The floor plate of a small indoor robot is 6.35 mm thick. Its front ends in two wings, cut nearly free by notches for the wheel units. One guide post of the wheels' suspension stands on each wing. This part braces the front edge.

Datum: middle of the plate's front edge, on its underside; x across, y backward.

- The plate has 5.5 mm holes at x = ±50 and ±150, y = 6.35.
- The wings are 65 mm deep and reach from x = ±82 to ±164. The posts stand at x = ±149, y = 52.
- Round each post's foot, up to 50 N presses down on the plate when the robot is jerked off the floor.
- Three sensors lie flat against the plate's edge, at y = 0, and hang to 16 mm below the datum. They need backing there.
- A sheet guard's wall stands at y = 12.7.
- Room: 345 mm long, 35 mm down.
- Dry indoor use; 20 a year.

The load is small, so stiffness decides. A flat bar of 6061-T6, 12.7 x 19.05 mm, is sawn to 336 mm and stands on edge under the plate. It fills the space between the sensors' plane and the guard's wall, with no milling on its faces.

On edge, its second moment is 12.7 x 19.05³ / 12 = 7,300 mm⁴. A wing alone has 65 x 6.35³ / 12 = 1,390 mm⁴, so the rail is five times as stiff as the plate it braces. At 336 mm it runs the full width of both wings. Its 19 mm of height also backs the sensors down to their lower ends.

Four M5 threads, 12 mm deep, match the plate's holes, so the screws go in from above and nothing hangs below the bar. The drill stops 14.4 mm deep and leaves the underside closed. Sawing, drilling and tapping in a jig are all it needs.

The model, in OpenSCAD:

```openscad
// Front rail. Its origin is the middle of its top face, 6.35 mm behind the brief's datum.
//
// BASE_FRONT and RAIL_Y count from the robot's middle.

$fn = 96;
eps = 0.01;

PITCH = [[2.5, 0.45], [3, 0.5], [4, 0.7], [5, 0.8], [6, 1.0], [8, 1.25]];
SIDES = [1, -1];  // the robot's left, then its right

function mirrored(spots) = [for (p = spots, s = SIDES) [s * p[0], p[1]]];

BASE_FRONT = -226;
RAIL_L = 336;
RAIL_T = 12.7;
RAIL_H = 19.05;
RAIL_THREAD = 12;
RAIL_Y = BASE_FRONT + RAIL_T / 2;
RAIL_SCREWS = mirrored([[50, RAIL_Y], [150, RAIL_Y]]);

function core_depth(size, depth) = depth + 3 * lookup(size, PITCH);

function core_drill(size) = round((size - lookup(size, PITCH) + 0.01) * 10) / 10;

module holes(spots, d, depth) {
    for (p = spots)
        translate([p[0], p[1], -depth])
            cylinder(d = d, h = depth + eps);
}

module tapped(spots, size, depth) {
    holes(spots, size, depth);
    holes(spots, core_drill(size), core_depth(size, depth));
}

difference() {
    translate([-RAIL_L / 2, -RAIL_T / 2, -RAIL_H])
        cube([RAIL_L, RAIL_T, RAIL_H]);
    tapped([for (p = RAIL_SCREWS) [p[0], 0]], 5, RAIL_THREAD);
}
```
